Four of these suction plates hold the corners of a stone slab, so we need 400 a year. Each must enclose at least 0.09 m² inside its seal, at up to -80 kPa. Take the middle of its flat underside as datum, x along the lifter's beam. A carrier's underside is 63 mm above it, and the plate must be able to rise 6 mm toward that. It hangs on two shoulder screws at y = ±28 mm, 16 mm in diameter, with shoulders that reach 27 mm below the carrier and 18 mm of M12 thread beyond. Two springs of 22 mm diameter, 22 mm long when fitted, press it down at x = ±20 mm.

A G3/8 hose tail goes on top near one corner. A sponge seal and a rubber sheet are glued underneath. The room is 590 x 320 mm. The slab pulls with up to 3.4 kN, or 1.7 kN sideways along y when upright. Keep it light.

A large, light plate with a tall boss in the middle would waste most of a solid block, so I cast it in A356. A sand pattern is cheap enough for 400 a year. Only the underside, the rebate, the bores and the tops of the two drilled bosses are machined, and powder coat protects the rest.

The plate is 560 x 250 mm with 90 mm corners and encloses 0.0997 m² inside the seal. Its floor is 6 mm. A rim 24 mm high and a lengthwise rib 44 mm wide carry the load to the boss, and the floor between them spans only 60 mm: about 4 MPa under vacuum.

The boss ends 57 mm up, which leaves the 6 mm of float. The screws' shoulders sit 21 mm deep in it, so a sideways pull does not bend the threads, and the drilled holes stop 12 mm above the underside to stay airtight. The springs stand in pockets 16 mm deep. A rebate of 24 x 9 mm round the edge seats the seal. A blank boss stands at one end of the rib.

CAD program (build123d, mm):

```python
"""Corner pad."""

from math import radians, tan
from build123d import *

M12 = (12, 1.75, 10.2)
G38 = (16.66, 1.337, 15.25)
PORT_DEPTH = 11
SLEEVE = 90
LEAD_IN = 0.7
BAR_BOTTOM = -SLEEVE / 2
CARRIER_T = 8
SLAB_Z = -120
FACE_T = 4
PAD_Z = SLAB_Z + FACE_T
FLOOR_T, RIM_H, RIM_W, RIM_R, RIB_H, PORT_D, PORT_H = 6, 24, 27, 13, 19, 34, 27
SPARE_D = 40  # a blank boss at one end of a corner pad's rib
REBATE_W, REBATE_DEPTH = 24, 9  # the seal's seat along the pad's edge
STUD_D = 16
STUD_THREAD = 18
FLOAT = 6
SPRING_L = 22
SPRING_POCKET = 24
CORNER = dict(size=(560, 250, 90), rib=44, cross=(), boss=(74, 100), seat=BAR_BOTTOM, port=(210, 62), spare=[(240, 0)],
              studs=[(0, -28), (0, 28)], shoulder=35, stack=0, springs=[(-20, 0), (20, 0)])
Z = Vector(0, 0, 1)
UP = (Align.CENTER, Align.CENTER, Align.MIN)


def rod(at, along, d, length, mode=Mode.ADD):
    with Locations(Plane(at, z_dir=along)):
        Cylinder(d / 2, length, align=UP, mode=mode)


def bore(at, along, d, depth):
    rod(at, along, d, depth, Mode.SUBTRACT)


def tapped(at, along, thread, depth, drilled):
    """A tapped hole that goes on at the tap drill's size."""
    bore(at, along, thread[0], depth)
    bore(at, along, thread[2], drilled)


def lead_in(at, along, d):
    """The chamfer at a bore's mouth."""
    with Locations(Plane(at, z_dir=along)):
        Cone(d / 2 + LEAD_IN, d / 2, LEAD_IN, align=UP, mode=Mode.SUBTRACT)


def rounded(corners):
    """A flat outline through the corners (x, y) or (x, y, radius)."""
    with BuildSketch() as outline:
        Polygon(*(c[:2] for c in corners), align=None)
        for c in corners:
            if len(c) > 2:
                fillet(outline.vertices().sort_by_distance((c[0], c[1], 0))[0], c[2])
    return outline.sketch


def pad_ring(pad, outer, inner, z):
    """A band that follows a pad's edge, between two distances inward from it."""
    length, width, r = pad["size"]
    with BuildSketch(Plane.XY.offset(z)) as band:
        RectangleRounded(length - 2 * outer, width - 2 * outer, r - outer)
        RectangleRounded(length - 2 * inner, width - 2 * inner, r - inner, mode=Mode.SUBTRACT)
    return band.sketch


def boss_top(pad):
    return pad["seat"] - CARRIER_T - FLOAT - PAD_Z


def spring_seat(pad):
    return pad["seat"] - CARRIER_T - SPRING_L - PAD_Z


def stud_seat(pad):
    """The floor of the bore in which a stud's shoulder stands, 21 deep or more."""
    return pad["seat"] + pad["stack"] - pad["shoulder"] - PAD_Z


def pad_casting(pad, stock=0):
    """A pad as cast: floor, rounded rim, ribs, centre boss and port boss. Stock stands on the faces that are milled."""
    length, width, r = pad["size"]
    top, (boss_l, boss_w), flare = boss_top(pad), pad["boss"], tan(radians(16))
    with BuildPart() as casting:
        with BuildSketch():
            RectangleRounded(length, width, r)
        extrude(amount=RIM_H, taper=2)
        fillet(casting.edges().group_by(Axis.Z)[-1], RIM_R)
        with BuildSketch(Plane.XY.offset(RIM_H)):
            RectangleRounded(length - 2 * RIM_W, width - 2 * RIM_W, r - RIM_W)
        extrude(amount=FLOOR_T - RIM_H, taper=30, mode=Mode.SUBTRACT)
        fillet(casting.faces().filter_by(Plane.XY).sort_by(Axis.Z)[-1].inner_wires()[0].edges(), 10)
        fillet(casting.faces().filter_by(Plane.XY).sort_by(Axis.Z)[1].edges(), 6)
        ribs = [(Plane.YZ, length, pad["rib"], RIB_H), *((Plane.XZ.shift_origin((x, 0, 0)), width, 22, RIB_H - 3) for x in pad["cross"])]
        for plane, span, rib_w, rib_h in ribs:
            foot = rib_w / 2 + (rib_h - FLOOR_T) * tan(radians(25))
            half = [(foot + 8, FLOOR_T - 1), (foot + 8, FLOOR_T - 0.2), (foot, FLOOR_T + 0.2, 5), (rib_w / 2, rib_h, 5)]
            extrude(plane * rounded(half + [(-c[0], *c[1:]) for c in reversed(half)]), span / 2 - RIM_W + 5, both=True)
        for z, blend in ((FLOOR_T - 1, 7), (FLOOR_T + 1.5, 2.5), (FLOOR_T + 6, 0), (top + stock, 0)):
            spread = (top - z) * flare + blend
            with BuildSketch(Plane.XY.offset(z)):
                RectangleRounded(boss_l + 2 * spread, boss_w + 2 * spread, 16 + spread)
        loft(ruled=True)
        with BuildSketch(Plane.XY.offset(RIB_H - 2)):
            RectangleRounded(boss_l + 150, pad["rib"] - 8, 12)
        with BuildSketch(Plane.XY.offset(top - 10)):
            RectangleRounded(boss_l - 10, pad["rib"] - 20, 6)
        loft()
        port = rounded([(0, FLOOR_T - 1), (PORT_D / 2 + 9, FLOOR_T - 1), (PORT_D / 2 + 9, FLOOR_T - 0.3), (PORT_D / 2 + 2, FLOOR_T + 0.3, 4), (PORT_D / 2, PORT_H + stock), (0, PORT_H + stock)])
        revolve(Pos(*pad["port"]) * (Plane.XZ * port), Axis((*pad["port"], 0), Z))
        for x, y in pad["spare"]:
            spare = rounded([(0, FLOOR_T - 1), (SPARE_D / 2 + 2, FLOOR_T - 1), (SPARE_D / 2, PORT_H, 4), (0, PORT_H)])
            revolve(Pos(x, y) * (Plane.XZ * spare), Axis((x, y, 0), Z))
        if stock:
            extrude(casting.faces().sort_by(Axis.Z)[0], stock, taper=-2)
    return casting.part


STUD_TAP = (STUD_THREAD + 3, STUD_THREAD + 6)
pad = CORNER

casting = pad_casting(pad)
with BuildPart() as plate:
    add(casting)
    extrude(pad_ring(pad, -1, REBATE_W, 0), REBATE_DEPTH, mode=Mode.SUBTRACT)
    for x, y in pad["springs"]:
        bore((x, y, boss_top(pad)), -Z, SPRING_POCKET, boss_top(pad) - spring_seat(pad))
    for x, y in pad["studs"]:
        bore((x, y, boss_top(pad)), -Z, STUD_D, boss_top(pad) - stud_seat(pad))
        lead_in((x, y, boss_top(pad)), -Z, STUD_D)
        tapped((x, y, stud_seat(pad)), -Z, M12, *STUD_TAP)
    tapped((*pad["port"], PORT_H), -Z, G38, PORT_DEPTH + 3, PORT_H)

result = plate.part
```
